Design the repeating sheet of a servo motor's rotor core. It carries the magnets' flux and passes their torque to the shaft.

- Core length 48 mm, built up of sheets. They must hold together as a pack before the shaft is pressed in.
- Shaft seat: 16.1 mm over a knurl, interference wanted.
- Ten magnets round the core, 6.6 mm wide, with flat undersides 11.4 mm from the axis and their outer faces at radius 14.3. They are glued and must space themselves evenly.
- Peak torque 3.8 N m; top speed 6500 rpm.
- One sheet at the end of each pack may differ; this is the other one.
- 100,000 rotors a year.

With a core 48 long, sheets of 0.5 make 96 to a pack, or 9.5 million of this one a year. They are stamped from varnished M400-50A strip and locked together in the same die.

The bore is 16, so the knurl bites by up to 0.1. The outside is 24.6, cut by ten notches 6.7 wide with their floors at 11.4. Each notch gives a 6.6 magnet 0.05 a side and a wall 0.4 high to set it against. The ribs between them are only about 0.7 wide at the root, so they space the magnets and leave the holding to the glue: 3.8 N m is about 33 N on each pole.

Five half-sheared dimples, 1.2 across and 0.25 deep, lock each sheet to the next with 0.02 of grip. They lie at radius 9.7, midway through the 3.4 of iron, and under the middles of magnets, where the flux parts to both sides and the ring carries least.

The model, in build123d:

```python
"""Rotor lamination."""

import math
from build123d import *

SHEET = 0.5
DIMPLE_D, DIMPLE_H, DIMPLE_GRIP = 1.2, 0.25, 0.02  # half-sheared pegs, by which the die locks the sheets into a pack
POLES = 10
CORE_D = 24.6
CORE_BORE = 16
MAGNET_SEAT = 11.4
MAGNET_W = 6.6
CORE_DIMPLE_R = 9.7
BASE = (Align.CENTER, Align.CENTER, Align.MIN)


def polar(r, angle):
    return r * math.cos(math.radians(angle)), r * math.sin(math.radians(angle))


CORE_DIMPLES = [polar(CORE_DIMPLE_R, 720 / POLES * k) for k in range(POLES // 2)]


def rotor_sheet_outline():
    """Ten notches space the magnets"""
    with BuildSketch() as sheet:
        Circle(CORE_D / 2)
        Circle(CORE_BORE / 2, mode=Mode.SUBTRACT)
        with PolarLocations(MAGNET_SEAT, POLES):
            Rectangle(2, MAGNET_W + 0.1, align=(Align.MIN, Align.CENTER), mode=Mode.SUBTRACT)
    return sheet.sketch


outline = rotor_sheet_outline()
dimples = CORE_DIMPLES
first = False

with BuildPart() as p:
    extrude(outline, SHEET)
    with Locations(Plane.XY.offset(SHEET)), Locations(*dimples):
        Hole(DIMPLE_D / 2, SHEET if first else DIMPLE_H)
    if not first:
        with Locations((0, 0, -DIMPLE_H)), Locations(*dimples):
            Cylinder((DIMPLE_D + DIMPLE_GRIP) / 2, DIMPLE_H, align=BASE)

result = p.part
```
